Everything the drone lifts hangs from this one beam. It spans two vertical hanger plates whose inner faces stand 398 mm apart. Datum: the beam's centre, x along it, z up.

Each hanger has clearance holes for M6 screws at y ±35, z ±21, put in from outside; about 15 mm of each screw enters the beam. The load's fitting bolts up from below with four M10 bolts at x ±60, y ±16.5, and somebody must be able to hold a socket on each nut from above.

The payload is 300 kg. Allow for twice its weight in a hard climb, 5.9 kN in all. It works outdoors, and mass counts. Yearly need: 500.

Half of 5.9 kN at each end, 139 mm from the nearer bolts, bends the beam with 409 N m. A solid bar would be far too heavy, so I take a hollow 6061-T6 extrusion, 84 by 56 mm.

The metal goes where it is needed. The floor is 4 mm, because the M10 bolts clamp it and pull on it. Webs and top are 1.8 mm. Each corner is thickened round a 5 mm port, the core size of M6, which runs the whole length. The ends then need only tapping, 17 mm deep, and no end plates.

Four 24 mm holes in the top let a socket down to the nuts. They leave little of the top wall at that section, but the thick corners carry the bending there at about 35 MPa. Sawing to 398 mm and drilling finish the beam before it is anodised.

Rain comes in by the four holes in the top, the hangers cover the ends, and the load's bolts fill their own holes in the floor. Undrained, the beam could hold 1.4 kg of water, more than it weighs itself. Two 6 mm drain holes through the floor, at x ±180, y 0, let it out; the bending is small there.

The model, in build123d:

```python
"""Payload beam."""

from build123d import *

CLEAR = {3: 3.4, 4: 4.5, 5: 5.5, 6: 6.6, 8: 9, 10: 11}  # clearance holes
RAIL_R = 3
HANGER_X = 204
HANGER_T = 10
CROSS_W = 84
CROSS_H = 56
CROSS_WALL, CROSS_FLOOR, CROSS_SCREWS, CROSS_LAND, CROSS_TAP = 1.8, 4, (70, 42), 13, 17
PAYLOAD_HOLES, PAYLOAD_ACCESS = (120, 33), 24  # the load's M10 bolts clamp the floor, and a socket reaches them from above
CROSS_DRAIN_X, CROSS_DRAIN_D = 180, 6  # rain that enters by the holes in the top leaves through the floor
SIDES = (1, -1)


def span(xs, ys, mode=Mode.ADD):
    with Locations((sum(xs) / 2, sum(ys) / 2)):
        Rectangle(abs(xs[1] - xs[0]), abs(ys[1] - ys[0]), mode=mode)


CROSS_END = HANGER_X - HANGER_T / 2


def cross_section():
    with BuildSketch() as room:
        span((CROSS_WALL - CROSS_W / 2, CROSS_W / 2 - CROSS_WALL), (CROSS_FLOOR - CROSS_H / 2, CROSS_H / 2 - CROSS_WALL))
        with GridLocations(CROSS_W, CROSS_H, 2, 2):
            RectangleRounded(2 * CROSS_LAND, 2 * CROSS_LAND, CROSS_LAND / 2, mode=Mode.SUBTRACT)
        fillet(room.vertices().filter_by(lambda v: abs(v.X) > CROSS_W / 2 - CROSS_WALL - 0.1 or abs(v.Y) > CROSS_H / 2 - CROSS_FLOOR - 0.1), 1)
    with BuildSketch() as section:
        RectangleRounded(CROSS_W, CROSS_H, RAIL_R)
        add(room.sketch, mode=Mode.SUBTRACT)
        with GridLocations(*CROSS_SCREWS, 2, 2):  # screw ports at the core size of M6
            Circle(5 / 2, mode=Mode.SUBTRACT)
    return section.sketch


with BuildPart() as beam:
    extrude(Plane.YZ * cross_section(), amount=CROSS_END, both=True)
    for s in SIDES:
        with BuildSketch(Plane.YZ.offset(s * CROSS_END)):
            with GridLocations(*CROSS_SCREWS, 2, 2):
                Circle(6 / 2)
        extrude(amount=-s * CROSS_TAP, mode=Mode.SUBTRACT)
    with Locations((0, 0, CROSS_H / 2)):
        with GridLocations(*PAYLOAD_HOLES, 2, 2):
            CounterBoreHole(CLEAR[10] / 2, PAYLOAD_ACCESS / 2, CROSS_WALL + 1)
    with Locations(*[(s * CROSS_DRAIN_X, 0, -CROSS_H / 2) for s in SIDES]):  # a Hole cuts its depth both ways, so these start at the floor
        Hole(CROSS_DRAIN_D / 2, CROSS_FLOOR + 1)

result = beam.part
```
